A radio-controlled model kart of up to 2.2 kg needs front tyres for smooth dry tarmac at up to 80 km/h, with some methanol fuel and oil about. The wheel's centre runs 31 mm above the ground. The nylon rim is 30 mm wide: measured from its mid-plane, a raised land reaches 11 mm each way and is 37.4 mm across at its edges and 38 mm in the middle. Outside the land, each end has a 4 mm wide seat that narrows from 36 to 35.8 mm. In a hard corner one front tyre may carry half the kart's weight, about 11 N. We need 6,000 a year.

The axle height sets the outside diameter at 62 mm, and the rim sets the width at 30. Natural rubber gives grip and stretches over the land during fitting. Oil can swell it in time, so spills need wiping off.

The tyre is a hollow slick with 2.5 mm tread and sidewalls, so it can flex under only 11 N; a solid ring would hardly give. The outer corners are rounded to 5 mm so that the edge doesn't dig in when cornering.

Two beads, each 4 mm wide and 2.5 mm thick, fill the rim's seats. Their 35.8 mm bore is up to 0.2 mm tight, which holds them in place while the glue sets. The 22 mm opening between them straddles the land.

The tyre is compression moulded round a core. The core is 57 mm across, so a 35.8 mm bead must stretch by 59% to strip off over it; natural rubber stretches several times as far before it tears. Growth at 80 km/h needs a spin test, since the tread has no cord.

The model, in CadQuery:

```python
"""Front tyre."""

import cadquery as cq

FRONT_D = 62
FRONT_W = 30
RIM_D = 36
BEAD = 4
TYRE_WALL = 2.5
d = FRONT_D
width = FRONT_W

bead = RIM_D / 2 - 0.1

cavity = (
    cq.Workplane("XY", origin=(0, 0, -width / 2 + TYRE_WALL))
    .circle(d / 2 - TYRE_WALL)
    .circle(bead + TYRE_WALL)
    .extrude(width - 2 * TYRE_WALL)
    .edges("%CIRCLE")
    .fillet(2.5)
)
opening = cq.Workplane("XY").cylinder(width - 2 * BEAD, bead + 12 / 2)

slick = (
    cq.Workplane("XY", origin=(0, 0, -width / 2))
    .circle(d / 2)
    .circle(bead)
    .extrude(width)
    .faces("|Z")
    .edges(cq.selectors.RadiusNthSelector(-1))
    .fillet(5)
    .cut(cavity)
    .cut(opening)
)

result = slick
```
